Inside a small quadcopter, one part guides the slide-in battery and carries the main circuit board above it. Datum in mm: x across and y rearward from the craft's middle, z from the ground.

1. Battery: 33 wide, top z = 25.2, sliding forward on the body's floor until its nose is at y = −21.5. Users will offer it up tilted.
2. Body: four screw bosses at (±20.9, ±14), tops z = 25.5.
3. Circuit board: underside z = 29.6, 1 thick, 2 mm holes at (±13, −14) and (±13, 20), held by thread-forming screws of 1.7, 5 long. No screw may touch the battery.
4. A power switch on the board at (0, −1.8) gets hard thumb presses.
5. Battery connector: a block 14 wide, z = 16.2 to 25.5, entering from below. Side grooves leave 11.9 between them and take a wall of 1.3 at y = −25.1 to −23.8. A rib of the body, 14 wide at y = −25.2 to −24.2, stands under the block, top z = 16.2.
6. 60,000 a year, for dry outdoor use.

I make this as an ABS moulding: a tunnel with a 1.3 mm roof and side walls that taper from 1.3 to 1.1 mm, open below because the body's floor carries the battery. It is 33.6 mm wide inside at the top, 0.3 clear on each side, with its roof 0.3 above the battery.

For a tilted battery, the walls flare by 0.6 mm over their last 2.2 mm. The roof runs on behind them to y = 46 and turns up 2.6 mm, so it meets the battery early.

Four bosses lift the circuit board. Their pilots run through the roof, and a 5 mm screw through the 1 mm board ends at z = 25.6, still above the battery. Two cross beams touch the board's underside below the switch and take the thumb's push.

The front wall has a 12 mm slot, open below, for the connector's grooves. Below z = 16.4 it widens to 15.2 mm, to clear the body's rib. Ears on the roof meet the body's four bosses, and three windows lighten the roof.

The part in CadQuery (millimetres):

```python
"""Battery bay."""

import math
import cadquery as cq

PARTING = 25.5                  # underside of the roof, and tops of the body's bosses
BUTTON_Y = -1.8
PILOT = 1.35
BOSS = 3.6
CLEAR = 2.0
BAY_X, BAY_Y, BAY_BOTTOM, BAY_T, BAY_EAR = 16.8, (-25.1, 22.5), 13, 1.3, (20.9, 14)
BAY_RAMP, BAY_FLARE = (41.5, 46, 2.6), (2.2, 0.6)   # the roof runs on and turns up: from, to, rise; the walls' lead-in: length, depth
BOARD_Z = 29.6
BOARD_HOLES = [(x, y) for x in (-13, 13) for y in (-14, 20)]
PACK_X = 16.5
SOCKET = (14, 8)
SOCKET_Z = 16.2


def tan(degrees):
    return math.tan(math.radians(degrees))


def post(x, y, free, root, d, draft=0.5):
    """A round boss, pin or cored hole along z: d across at its free end, wider toward its root."""
    long = abs(root - free)
    cone = cq.Solid.makeCone(d / 2, d / 2 + long * tan(draft), long,
                             cq.Vector(x, y, free), cq.Vector(0, 0, root - free))
    return cq.Workplane(obj=cone)


def rib(x0, x1, y0, y1, free, root, draft=0.6):
    """A rib, pad or cored slot along z with these sizes at its free end, wider toward its root."""
    long = abs(root - free)
    grow = long * tan(draft)
    wedge = cq.Solid.makeWedge(x1 - x0, long, y1 - y0, -grow, -grow, x1 - x0 + grow, y1 - y0 + grow)
    if root > free:
        place = cq.Location((x0, y1, free), (1, 0, 0), 90)
    else:
        place = cq.Location((x0, y0, free), (1, 0, 0), -90)
    return cq.Workplane(obj=wedge.moved(place))


def both_sides(half):
    """A half outline that ends on the centre line, with its mirror image."""
    return [*half, *((-x, y) for x, y in half[-2::-1])]


BAY_SCREWS = [(side * BAY_EAR[0], end * BAY_EAR[1]) for side in (1, -1) for end in (1, -1)]


def bay_windows():
    return [rib(-8, 8, y - 6, y + 6, PARTING - 0.5, PARTING + 2) for y in (-14, 10.5, 30)]


def bay_ramp(low, high):
    """Side view of the roof behind the walls, between two heights over its underside."""
    start, end, rise = BAY_RAMP
    line = [(BAY_Y[1] - 1, PARTING), (start, PARTING), (end, PARTING + rise)]
    return [*((y, z + low) for y, z in line), *((y, z + high) for y, z in line[::-1])]


front, rear = BAY_Y
roof = PARTING + BAY_T

part = rib(-BAY_X - BAY_T + 0.1, BAY_X + BAY_T - 0.1, front + 0.1, rear, BAY_BOTTOM, roof)
ears = (
    cq.Workplane("XY", origin=(0, 0, PARTING))
    .pushPoints([(0, BAY_EAR[1]), (0, -BAY_EAR[1])])
    .slot2D(2 * BAY_EAR[0] + 4.6, 4.6)
    .extrude(BAY_T)
)
part = part.union(ears)
for x, y in BOARD_HOLES:
    part = part.union(post(x, y, BOARD_Z, roof, BOSS))

# two beams back the board under the switch
beam = both_sides([(BAY_X + 1, roof - 0.1), (BAY_X + 1, roof + 0.6), (4, BOARD_Z), (0, BOARD_Z)])
for y in (BUTTON_Y - 2.2, BUTTON_Y + 2.2):
    part = part.union(cq.Workplane("XZ", origin=(0, y, 0)).polyline(beam).close().extrude(0.55, both=True))

part = (
    part
    .cut(rib(-BAY_X, BAY_X, front + BAY_T, rear + 1, PARTING, BAY_BOTTOM - 1))
    .cut(rib(-SOCKET[0] / 2 + 1, SOCKET[0] / 2 - 1, front - 1, front + 2, PARTING, BAY_BOTTOM - 1))
    .cut(rib(-SOCKET[0] / 2 - 0.6, SOCKET[0] / 2 + 0.6, front - 1, front + 2, SOCKET_Z + 0.2, BAY_BOTTOM - 1))
)
for window in bay_windows():
    part = part.cut(window)
for x, y in BOARD_HOLES:
    part = part.cut(post(x, y, PARTING, BOARD_Z, PILOT))

# the mouth: flared walls, and a roof that meets the pack early
flare = (
    rib(-2, 0, 0, BAY_FLARE[0] + 1, PARTING, BAY_BOTTOM - 1)
    .rotate((0, 0, 0), (0, 0, 1), -math.degrees(math.atan2(BAY_FLARE[1], BAY_FLARE[0])))
    .translate((BAY_X, rear - BAY_FLARE[0], 0))
)
part = part.cut(flare).cut(flare.mirror("YZ"))

ramp = (
    cq.Workplane("YZ", origin=(-PACK_X + 2, 0, 0))
    .polyline(bay_ramp(0, BAY_T)).close()
    .extrude(2 * (PACK_X - 2))
)
for window in bay_windows():
    ramp = ramp.cut(window)
part = part.union(ramp)

result = (
    part
    .copyWorkplane(cq.Workplane("XY", origin=(0, 0, roof)))
    .pushPoints(BAY_SCREWS)
    .hole(CLEAR, BAY_T)
)
```
